- Joins a level 22 mm aluminium arm to an upright 25 mm stainless rod. The arm carries one spray gun.
- Datum: the rod's axis. The arm's axis crosses it at 90°, 55 mm to the side.
- Each bar is closed in by a separate cap with a 90° vee. Each cap has two M6 screws, 22 mm either side of its bar, which reach about 12 mm into this part.
- An operator must be able to free one bar while the other stays locked.
- Load: 113 N at reversal, acting 300 mm ahead of the rod, so 34 N m.
- It must conduct the gun's earth current from arm to rod.
- Powder dust, wiped off daily. 360 are needed a year.

Two bars that lock separately need two separate seats. The clamp is one block with a vee in each end, turned 90° to each other, and each vee has its own pair of M6 threads.

It is milled from 60 mm square 6061 bar and left bare for the earth. Both vees are 14 mm deep. The 25 mm rod's axis then lies 3.7 mm outside its face and the 22 mm arm's axis 1.6 mm, so the block is 55 − 3.7 − 1.6 = 49.8 mm long. Both caps keep a gap and grip fully.

The 60 mm vee length resists the gun's overhang: 34 N m over about 40 mm is 850 N on the rod, well below the 6 kN that two screws give at 3 kN each. The threads are 16 mm deep, which takes the 12 mm that the screws reach in.

The part in FreeCAD (millimetres):

```python
"""Cross clamp. The origin is the middle of the rod-side face, and the rod's axis lies at z = -3.7.

In use y runs up along the rod, x runs level along the arm, and z runs level from the rod to the arm.
"""

import math
import FreeCAD as App
import Part
from FreeCAD import Vector

X = Vector(1, 0, 0)
Y = Vector(0, 1, 0)
Z = Vector(0, 0, 1)
NZ = Vector(0, 0, -1)
SIDES = (-1, 1)
COARSE = {3: 0.5, 4: 0.7, 5: 0.8, 6: 1, 8: 1.25, 10: 1.5, 12: 1.75, 14: 2, 16: 2}
TAP_DRILL = {3: 2.5, 4: 3.3, 5: 4.2, 6: 5, 8: 6.8, 10: 8.5, 12: 10.2, 14: 12, 16: 14}


def bores(d, points, along, depth, blind=False):
    return [(d, point, along, depth, blind) for point in points]


def grid(xs, ys, z):
    return [Vector(x, y, z) for x in xs for y in ys]


def both(*values):
    return [side * v for v in values for side in SIDES]


ROD_D = 25
BLOCK = 60
VEE = 14
PINCH = 22
STUB_D = 22
STUB_OFFSET = 55
ROD_GAP, STUB_GAP = ROD_D / math.sqrt(2) - VEE, STUB_D / math.sqrt(2) - VEE  # from a bar's axis to the face of its vee block
CROSS_L = STUB_OFFSET - ROD_GAP - STUB_GAP
CROSS_BORES = bores(6, grid(both(PINCH), [0], 0), Z, 16, True) + bores(6, grid([0], both(PINCH), CROSS_L), NZ, 16, True)


def pilot_depth(d, depth):
    return depth + 3 * COARSE[d]


def blind_hole(shape, d, at, along, depth):
    shape = shape.cut(Part.makeCylinder(d / 2, depth, at, along))
    point = Part.makeCone(d / 2, 0, d / 2 / math.tan(math.radians(59)), at + along * depth, along)
    return shape.cut(point)


def drill(shape, holes):
    """Drilled, reamed and tapped holes; a blind thread has its pilot and the drill's point below it."""
    for d, at, along, depth, blind in holes:
        shape = shape.cut(Part.makeCylinder(d / 2, depth, at, along))
        if blind:
            shape = blind_hole(shape, TAP_DRILL[d], at, along, pilot_depth(d, depth))
    return shape


def vee_groove(shape, across, face, way):
    """A 90 degree seat in the face at that height; way is the side that it opens to."""
    along = across.cross(Z)
    middle = Z * (face + way * VEE) - along * BLOCK
    left = middle - across * (2 * VEE)
    right = middle + across * (2 * VEE)
    root = middle - Z * (way * 2 * VEE)
    section = Part.Face(Part.makePolygon([left, right, root, left]))
    return shape.cut(section.extrude(along * (2 * BLOCK)))


clamp = Part.makeBox(BLOCK, BLOCK, CROSS_L, Vector(-BLOCK / 2, -BLOCK / 2, 0))
clamp = vee_groove(clamp, X, 0, -1)
clamp = vee_groove(clamp, Y, CROSS_L, 1)
clamp = drill(clamp, CROSS_BORES)

result = clamp
Part.show(result)
```
